A chip conveyor's incline and head need a right-hand wall, 200 a year, wetted by coolant and touched by hands. From the foot of its butt joint with the trough wall (mm along, mm up), the floor's underside runs level to 217, climbs at 60° and levels out 1,100 up; covers rest on the wall from (0, 218) to (118, 247), up at 60° to 1,324 and level to 1,510, and a lid and a panel close the nose at 60° from there and from (1,510, 1,050). The 25.4 mm shaft at (1,354, 1,180) goes in from the nose with its sprockets on and adjusts 18 back and 30 out, its screw pressing up to 2.2 kN on a lug 110 behind it; a chain link 47 mm high must come out sideways ahead of the shaft, and M8 lid screws sit 19 in from the edge, in pairs 30 apart centred 228, 668 and 1,108 up the slope. Two M6 bolts at (1,499, 1,153) and (1,499, 1,207) hold the guard over the shaft's slot, and the lower one holds the nose's panel too.

Almost everything here is outline, so the wall is one flat laser-cut plate of 3 mm S235 without a fold, painted.

A slot 30 mm high runs in from the nose, so the shaft slides in with its sprockets already fitted. Its round end lies 18 + 12.7 = 30.7 mm behind the shaft's place and stops it after 18 mm of travel. Just ahead of the shaft the slot widens to a window 48 mm long and 56 high, through which the 47 mm link comes out.

At the lug the plate is still whole, 1,324 − 1,050 = 274 mm high. The screw's 2.2 kN gives 2,200 / (274 × 3) = 2.7 N/mm² in its plane; bending by the lug is to be tested.

Six holes of 10.5 mm locate weld nuts for the lid's screws, so these can be driven from outside; two of 8 mm near the nose take M6 weld nuts. The outline is broken by 0.4 mm, as hands meet it under the open lids.

The model, in CadQuery:

```python
"""Right incline side."""

import math
import cadquery as cq

T = 3  # casing and pan
COVER_T = 2  # lids and guards
SHEET_BREAK = 0.4  # ground on the open cut edges of pieces that are too large to tumble
PITCH = 31.75
LINKS = 312
FIRST_PIN_Y = 44  # the pin behind the first cleat
TROUGH_TOP = 340
TROUGH_H = 120
TROUGH_L = 2880
TAIL_Z, TROUGH_BOTTOM = TROUGH_TOP - TROUGH_H / 2, TROUGH_TOP - TROUGH_H
TAIL_R = PITCH  # three pitches wrap the tail
SLOPE = 60
SIN, COS, TAN, TAN_HALF = math.sin(math.radians(SLOPE)), math.cos(math.radians(SLOPE)), math.tan(math.radians(SLOPE)), math.tan(math.radians(SLOPE / 2))
RISE = 1549
CURVE_Y, CURVE_R, RETURN_R = 2900, 250, 200  # belt line through the bends
HEAD_Z, HEAD_TEETH = 1400, 10
HEAD_R = PITCH / 2 / math.sin(math.pi / HEAD_TEETH)
HEAD_TOP = RISE - COVER_T
HEAD_BOTTOM = 1270
HEAD_END = 4390
FLOOR_DEPTH = TAIL_R + TROUGH_H / 2  # from the carrying run's pins to the incline's underside: as in the trough, so the cleats sweep the floor at one gap from lip to tail
SHAFT_SLOT = 30
LINK_WINDOW_FROM, LINK_WINDOW_TO, LINK_WINDOW_H, LINK_WINDOW_R = 16, 64, 56, 8  # beyond the shaft: the master pins and the chains' connecting links come out here
LID_Y = 3000
LID_Z = 475
LID_SEAT = COVER_T  # the lid lies flat on the walls, whose broken edges clear its bends
LID_SCREW_PITCH = 440
LID_SCREW_PAIR = 30
LID_SCREW_DROP = 21
LID_SCREWS = [(k + 0.5) * LID_SCREW_PITCH + s * LID_SCREW_PAIR / 2 for k in range(3) for s in (-1, 1)]
HOOD_FRONT_Z = 440
HOOD_SLOPE = 14
TAP_M6 = 6
TAP_M8 = 8


def slope_y(z, depth):
    """y on the incline at height z, that far behind the carrying run's pins."""
    return CURVE_Y + CURVE_R * TAN_HALF + (z - TAIL_Z - TAIL_R) / TAN + depth / SIN


def on_lid(along, depth):
    """(y, z) of a point that far up the slide lid and that far under its face."""
    return LID_Y + along * COS + depth * SIN, LID_Z + along * SIN - depth * COS


def belt_line(head_y, tail_y):
    """The pins' path from the top of the tail, as (length, curvature); a bend to the left is positive."""
    turn, lower_r = math.radians(SLOPE), CURVE_R + 2 * TAIL_R
    carry_y, return_y = slope_y(HEAD_Z + HEAD_R, 0), slope_y(HEAD_Z - HEAD_R, 2 * TAIL_R)
    return [(CURVE_Y - tail_y, 0), (turn * CURVE_R, 1 / CURVE_R),
            ((HEAD_Z + HEAD_R - TAIL_Z - TAIL_R) / SIN - 2 * CURVE_R * TAN_HALF, 0), (turn * CURVE_R, -1 / CURVE_R),
            (head_y - carry_y - CURVE_R * TAN_HALF, 0), (math.pi * HEAD_R, -1 / HEAD_R),
            (head_y - return_y - RETURN_R * TAN_HALF, 0), (turn * RETURN_R, 1 / RETURN_R),
            ((HEAD_Z - HEAD_R - TAIL_Z + TAIL_R) / SIN - (RETURN_R + lower_r) * TAN_HALF, 0), (turn * lower_r, -1 / lower_r),
            (CURVE_Y - tail_y, 0), (math.pi * TAIL_R, -1 / TAIL_R), (math.inf, 0)]


def laid_pins(head_y, tail_y, travel):
    """(y, z) of each pin and of the first again, one pitch apart along the belt line."""
    line = belt_line(head_y, tail_y)

    def point(s):
        y, z, way = tail_y, TAIL_Z + TAIL_R, 0
        for length, bend in line:
            step = min(s, length)
            turned = way + step * bend
            y += (math.sin(turned) - math.sin(way)) / bend if bend else step * math.cos(way)
            z += (math.cos(way) - math.cos(turned)) / bend if bend else step * math.sin(way)
            way, s = turned, s - step
            if s <= 0:
                return y, z

    s = FIRST_PIN_Y + travel - tail_y
    pins = [point(s)]
    for _ in range(LINKS):
        for _ in range(6):
            s += PITCH - math.dist(point(s), pins[-1])
        pins.append(point(s))
    return pins


def closing_gap(head_y, tail_y=0, travel=0):
    pins = laid_pins(head_y, tail_y, travel)
    return pins[-1][0] - pins[0][0]


HEAD_Y = 4250  # the take-up is set until the belt closes
for _ in range(6):
    HEAD_Y = round(HEAD_Y + closing_gap(HEAD_Y) / 2, 1)
SHAFT_D = 25.4
BEARING_NOSE = 35
TAKE_UP_BACK = 18
TAKE_UP_OUT = 30
BELT_GUARD_Y = HEAD_Y + BEARING_NOSE + TAKE_UP_OUT
BELT_GUARD_HOLES = [(80, z) for z in (-27, 27)]
WELD_NUT = {6: (8, 11, 5), 8: (10.5, 14, 6.5)}


def from_neck(points):
    """(y, z) points about the origin of the incline's pieces, the foot of the seam with the trough."""
    return [(y - TROUGH_L, z - TROUGH_BOTTOM) for y, z in points]


HOOD_TAN, HOOD_COS = math.tan(math.radians(HOOD_SLOPE)), math.cos(math.radians(HOOD_SLOPE))
HOOD_UNDER_Z = HOOD_FRONT_Z + T * HOOD_TAN - T / HOOD_COS  # over the seam with the trough
KNEE_RUN = (HOOD_UNDER_Z - LID_Z + (LID_Y + LID_SEAT / SIN - TROUGH_L) * TAN) / (TAN - HOOD_TAN)
SHOULDER_Y = LID_Y + LID_SEAT / SIN + (HEAD_TOP - T - LID_Z) / TAN
LID_NUTS = [on_lid(along, LID_SCREW_DROP) for along in LID_SCREWS]
SIDE_NUTS = [(BELT_GUARD_Y + y, HEAD_Z + z) for y, z in BELT_GUARD_HOLES]  # weld nuts in both walls

slot_top, slot_bottom, slot_y = HEAD_Z + SHAFT_SLOT / 2, HEAD_Z - SHAFT_SLOT / 2, HEAD_Y - TAKE_UP_BACK - SHAFT_D / 2
slot_l = 2 * (HEAD_END - slot_y)  # runs out through the nose
wall_top = HEAD_TOP - T

# the wall, its head end a plain pointed nose
side = (
    cq.Workplane("YZ")
    .polyline(from_neck([
        (TROUGH_L, TROUGH_BOTTOM),
        (slope_y(TROUGH_BOTTOM, FLOOR_DEPTH), TROUGH_BOTTOM),
        (slope_y(HEAD_BOTTOM, FLOOR_DEPTH), HEAD_BOTTOM),
        (HEAD_END, HEAD_BOTTOM),
        (HEAD_END + (wall_top - HEAD_BOTTOM) / 2 / TAN, (wall_top + HEAD_BOTTOM) / 2),
        (HEAD_END, wall_top),
        (SHOULDER_Y, wall_top),
        (TROUGH_L + KNEE_RUN, HOOD_UNDER_Z + KNEE_RUN * HOOD_TAN),
        (TROUGH_L, HOOD_UNDER_Z),
    ]))
    .close()
    .extrude(T / 2, both=True)
)

# shaft slot and link window
shaft_slot = (
    cq.Workplane("YZ")
    .pushPoints(from_neck([(slot_y + slot_l / 2, HEAD_Z)]))
    .slot2D(slot_l, SHAFT_SLOT)
    .extrude(T, both=True)
)
link_window = (
    cq.Workplane("YZ")
    .pushPoints(from_neck([(HEAD_Y + (LINK_WINDOW_FROM + LINK_WINDOW_TO) / 2, HEAD_Z)]))
    .rect(LINK_WINDOW_TO - LINK_WINDOW_FROM, LINK_WINDOW_H)
    .extrude(T, both=True)
)
side = side.cut(shaft_slot).cut(link_window)

# rounded corners: each a radius and its places
window_ends = (HEAD_Y + LINK_WINDOW_FROM, HEAD_Y + LINK_WINDOW_TO)
rounded = [
    (20, [(slope_y(TROUGH_BOTTOM, FLOOR_DEPTH), TROUGH_BOTTOM)]),
    (100, [(slope_y(HEAD_BOTTOM, FLOOR_DEPTH), HEAD_BOTTOM)]),
    (5, [(HEAD_END, HEAD_BOTTOM)]),
    (2, [(HEAD_END + (slot_bottom - HEAD_BOTTOM) / TAN, slot_bottom), (HEAD_END + (wall_top - slot_top) / TAN, slot_top)]),
    (T, [(y, z) for y in window_ends for z in (slot_bottom, slot_top)]),
    (LINK_WINDOW_R, [(y, HEAD_Z + s * LINK_WINDOW_H / 2) for y in window_ends for s in (-1, 1)]),
    (T + 1, [(TROUGH_L, HOOD_UNDER_Z)]),
]
for radius, places in rounded:
    corners = [side.edges(cq.selectors.NearestToPointSelector((0, y, z))).val() for y, z in from_neck(places)]
    side = side.newObject(corners).fillet(radius)

# the outline is broken on both sides, the holes stay sharp
side = side.faces("<X or >X").edges().chamfer(SHEET_BREAK)

for d, places in ((WELD_NUT[TAP_M6][0], SIDE_NUTS), (WELD_NUT[TAP_M8][0], LID_NUTS)):
    side = side.cut(cq.Workplane("YZ").pushPoints(from_neck(places)).circle(d / 2).extrude(T, both=True))

result = side
```
